Design the larger pulley of a 1.7:1 belt drive, which brings up to 20.4 Nm to the input shaft of an indexing table at up to 2,350 rpm. The belt is 25 mm wide with round teeth of 5 mm pitch, comes from a 40-tooth pulley whose flanges stand 26 mm apart and guide it, and must slide on sideways when this pulley is already in place. Measured outward from the shaft's shoulder, the 16 mm seat with its 5 x 5 x 25 key ends at 31 mm, the belt's middle is at 30 mm and a sheet cover stands at 46 mm; up to 7.5 mm the pulley passes a 40 mm hole in the belt case, and an M6 screw in the shaft's end, with a head 6 mm high on a washer 24 mm across and 4 mm thick, pulls it against the shoulder; the drive runs dry, 200 a year.

The ratio asks for 40 × 1.7 = 68 teeth, which makes the pulley 107.09 mm across. It is turned from C45, and the tooth grooves are then cut with an HTD 5M hob, which runs out freely at both faces.

It has no flanges, because the belt has to slide on from the side. The other pulley lets the belt wander 0.5 mm each way, so the toothed face is 28 mm wide and keeps 1 mm spare at both edges.

The cover is close, so screw and washer sit in a pocket 12 mm deep. The pocket is 80 mm across and leaves 11 mm of rim under the grooves. Its floor lies 32 mm from the shoulder, 1 mm beyond the shaft's end, so the screw clamps the pulley and not the shaft.

A 32 mm hub reaches back through the case to the shoulder. At 20.4 Nm the key presses on the hub with 20,400 / 8 / (20 × 2) = 64 MPa, which C45 bears.

The model, in CadQuery:

```python
"""Driven pulley.

z = 0 is the outer face, next to the cover; z runs inward to the shaft's shoulder at z = 44.
The negative places below are the table's own, in which the shoulder lies at -229 and outward is negative.
"""

import math
import cadquery as cq

BELT_PITCH = 5
BELT_CORD = 0.57
DRIVEN_TEETH = 68
GROOVE_DEPTH, GROOVE_R, GROOVE_FLARE, TIP_R = 2.16, 1.55, 6, 0.48  # HTD 5M
KEY_WIDTH, KEY_IN_HUB = 5, 2.3  # DIN 6885 A
PULLEY_BORE = 16
PULLEY_SEAT = -229
PULLEY_FLOOR = -261
CASE_BACK = -226
SPIGOT_H = 3
DRIVEN_OD = round(DRIVEN_TEETH * BELT_PITCH / math.pi - 2 * BELT_CORD, 2)
FLANGE_T = 1
BEAD = 1
PULLEY_FACE = 26
DRIVEN_FACE = 28
PULLEY_H = 44
PULLEY_BODY = 2 * (BEAD + FLANGE_T) + PULLEY_FACE
BELT_X = CASE_BACK - SPIGOT_H - 1 - PULLEY_H + PULLEY_BODY / 2  # the motor pulley runs 1 clear of the motor's spigot and of the cover
DRIVEN_X = BELT_X - DRIVEN_FACE / 2
HUB_OD = 32
RECESS_D = 80
EDGE = 0.4


def belt_groove(d, height):
    """One groove of a pulley, on +x: a round root, flared flanks and rounded tips."""
    r = d / 2
    flare = math.radians(GROOVE_FLARE)
    root_x = r - GROOVE_DEPTH + GROOVE_R
    across = (-math.sin(flare), math.cos(flare))  # square to the upper flank

    # the tip's centre lies TIP_R inside the rim and TIP_R behind the flank
    tip_angle = flare + math.asin((GROOVE_R + TIP_R - root_x * math.sin(flare)) / (r - TIP_R))
    tip_x, tip_y = (r - TIP_R) * math.cos(tip_angle), (r - TIP_R) * math.sin(tip_angle)
    mid_angle = (tip_angle + flare - math.pi / 2) / 2

    root = (root_x + GROOVE_R * across[0], GROOVE_R * across[1])
    flank = (tip_x - TIP_R * across[0], tip_y - TIP_R * across[1])
    tip = (tip_x + TIP_R * math.cos(mid_angle), tip_y + TIP_R * math.sin(mid_angle))
    rim = (r * math.cos(tip_angle), r * math.sin(tip_angle))

    return (
        cq.Workplane("XY")
        .moveTo(*root)
        .threePointArc((r - GROOVE_DEPTH, 0), (root[0], -root[1]))
        .lineTo(flank[0], -flank[1])
        .threePointArc((tip[0], -tip[1]), (rim[0], -rim[1]))
        .lineTo(rim[0] + 1, -rim[1])
        .lineTo(rim[0] + 1, rim[1])
        .lineTo(*rim)
        .threePointArc(tip, flank)
        .close()
        .extrude(height)
    )


rim_r, hub_r, recess_r, bore_r = DRIVEN_OD / 2, HUB_OD / 2, RECESS_D / 2, PULLEY_BORE / 2
top = PULLEY_SEAT - DRIVEN_X
floor = PULLEY_FLOOR - DRIVEN_X

pulley = (
    cq.Workplane("XZ")
    .polyline([
        (rim_r - EDGE, 0),
        (rim_r, EDGE),
        (rim_r, DRIVEN_FACE - EDGE),
        (rim_r - EDGE, DRIVEN_FACE),
        (hub_r, DRIVEN_FACE),
        (hub_r, top - EDGE),
        (hub_r - EDGE, top),
        (bore_r + EDGE, top),
        (bore_r, top - EDGE),
        (bore_r, floor + EDGE),
        (bore_r + EDGE, floor),
        (recess_r, floor),
        (recess_r, EDGE),
        (recess_r + EDGE, 0),
    ])
    .close()
    .revolve(360, (0, 0, 0), (0, 1, 0))
)

groove = belt_groove(DRIVEN_OD, DRIVEN_FACE).val()
grooves = (
    cq.Workplane("XY")
    .polarArray(0, 0, 360, DRIVEN_TEETH)
    .eachpoint(lambda loc: groove.moved(loc))
)
keyway = cq.Workplane("XY").box(bore_r + KEY_IN_HUB, KEY_WIDTH, 600, centered=(False, True, True))

result = pulley.cut(grooves).cut(keyway)
```
